- Joins a servo to a flap's shaft when the two are up to 1 mm out of line, so that no side load reaches the servo.
- Datum: the end face of the servo's Ø12 aluminium dog; x toward the shaft.
- Dog: a slot 4 mm wide and 4.5 mm deep across its face.
- Shaft: stainless steel, Ø10, with a tongue 3.94 mm thick at right angles to the dog's slot. The tongue's tip is at x = 3.3 and its shoulder at x = 7.8; the tip has 0.8 mm lead-ins on both flats.
- Torque: 4.1 N m at most, both ways, over ±25°.
- It is dropped in through a 16.5 mm hole, whose inner end is at x = 6.5, after the servo is in place and before the shaft. Nobody can see or hold it then.
- Dry.
- 48 a year.

An Oldham disc suits this gap: a tongue on one side, a slot across the other, each free to slide. It takes up the offset without bending anything.

The pressure on the flats picks the material. The shaft's tongue touches over about 9 × 2.8 mm, so 4.1 N m gives some 105 MPa at the edges. Acetal would crush at about 65 MPa. Phosphor bronze holds, and it slides well on stainless steel.

The disc is 14 mm across, which drops through the hole with 1.25 mm all round. It is 11 mm long: a 4 mm tongue, a 4.5 mm slot and 2.5 mm of solid metal between. That leaves 0.4 mm of play at each end, so it never jams lengthwise.

Because it goes in blind, the tongue has 0.8 mm lead-ins and the slot 0.5 mm. It's parted from bright bar, whose surface needs no turning, and milled on both ends.

CAD program (build123d, mm):

```python
"""Coupling disc. Its tongue slides in the dog, and its slot lies across that. It goes in through the 16.5 mm hole, whose inner end keeps it centred within 1.25 mm.

Here x counts from the tip of the disc's tongue, which stands 3.6 mm inside the dog's end face when the play is shared evenly.
"""

from build123d import *

DISC_D = 14
DISC_TONGUE_L = 4
DISC_L = 11
SLOT_W, SLOT_DEPTH, SLOT_LEAD, TONGUE_LEAD = 4, 4.5, 0.5, 0.8
TONGUE_T = SLOT_W - 0.06


def outline(points):
    """A sketch through (x, y) points. A third number is the radius of the arc that ends there, positive clockwise."""
    with BuildSketch() as sketch:
        with BuildLine():
            for a, b in zip(points, [*points[1:], points[0]]):
                if len(b) > 2:
                    RadiusArc(a[:2], b[:2], b[2])
                else:
                    Line(a[:2], b[:2])
        make_face()
    return sketch.sketch


def backward(points):
    """The same chain of lines and arcs from its other end."""
    radii = [(-p[2],) if len(p) > 2 else () for p in points[1:]] + [()]
    return [(*p[:2], *radius) for p, radius in zip(points, radii)][::-1]


def section(outside, inside=None):
    """Half section of a round piece between two profiles that both run toward +x."""
    return outline(outside + backward(inside or [(outside[0][0], 0), (outside[-1][0], 0)]))


def cut_tongue(tip, shoulder):
    """Leaves a tongue along Z, with a lead-in on both flats."""
    half = TONGUE_T / 2
    beside = [(tip, half - TONGUE_LEAD), (tip + TONGUE_LEAD, half), (shoulder, half), (shoulder, DISC_D), (tip, DISC_D)]
    for side in (-1, 1):
        extrude(outline([(x, side * y) for x, y in beside]), DISC_D, both=True, mode=Mode.SUBTRACT)


def slot_section(top):
    side = [(top, SLOT_W / 2 + SLOT_LEAD), (top - SLOT_LEAD, SLOT_W / 2), (top - SLOT_DEPTH, SLOT_W / 2)]
    return outline([*side, *[(x, -y) for x, y in reversed(side)]])


with BuildPart() as disc:
    revolve(section([(0, DISC_D / 2), (DISC_L, DISC_D / 2)]), Axis.X)
    cut_tongue(0, DISC_TONGUE_L)
    extrude(Plane.XZ * slot_section(DISC_L), DISC_D, both=True, mode=Mode.SUBTRACT)

result = disc.part
```
